In a rail robot a toothed-belt pulley reaches up through the deck. Grit falling from the rail, and fingers, must be kept off it.

Datum: the deck's top face, at the centre of its opening; x along the rail; mm.

- The opening is 85 long and 33 wide.
- The pulley is 25 wide. With its belt it has a radius of 45. Its axis lies 36 below the deck, at x 2.5, and rises up to 7 as the drive follows the rail.
- The pulley's middle is 2.5 inboard of the opening's.
- Two M3 threads in the deck are free at x ±51.
- A body cover begins 23 outboard.
- No load but a hand leaning on it. Wet coal dust, up to 40 °C.
- 150 a year.

At its highest the belt stands 45 + 7 − 36 = 16 mm above the deck. The inside is 19 high, which leaves 3 mm. In length and width it matches the opening, 85 × 33, so no ledge gathers grit beside the belt. On the tight side the pulley runs 1.5 mm from the wall.

I print it in PA12 powder: 150 a year don't justify a mould, and nylon bears knocks and damp. The wall is 2 mm all round.

The two upper cross edges have an outside radius of 18 and an inside one of 16. They follow the pulley's shape and shed dust. The outside is 37 wide, so it ends 18.5 outboard, clear of the cover.

An ear at each end, 12 wide and 3 thick, takes one M3 screw through a 3.4 mm hole. Two screws are enough for a part that carries no working load, and it lifts off straight up.

CAD program (build123d, mm):

```python
"""Belt hood. Keeps grit and fingers off the belt where it passes the deck"""

from build123d import *

CLEAR = {2: 2.4, 3: 3.4, 4: 4.5, 5: 5.5, 6: 6.6, 8: 9}  # clearance holes, ISO 273
HOOD = (85, 33, 19)
HOOD_T = 2
HOOD_R = 16
HOOD_SCREW_X, HOOD_EAR_W, HOOD_EAR_T = 51, 12, 3
UP = (Align.CENTER, Align.CENTER, Align.MIN)


def hood_body(wall):
    length, width, height = HOOD
    with BuildPart() as body:
        Box(length + 2 * wall, width + 2 * wall, height + wall, align=UP)
        fillet(body.edges().filter_by(Axis.Y).group_by(Axis.Z)[-1], HOOD_R + wall)
    return body.part


with BuildPart() as hood:
    with BuildSketch():
        SlotCenterToCenter(2 * HOOD_SCREW_X, HOOD_EAR_W)
        with GridLocations(2 * HOOD_SCREW_X, 0, 2, 1):
            Circle(CLEAR[3] / 2, mode=Mode.SUBTRACT)
    extrude(amount=HOOD_EAR_T)
    add(hood_body(HOOD_T))
    add(hood_body(0), mode=Mode.SUBTRACT)

result = hood.part
```
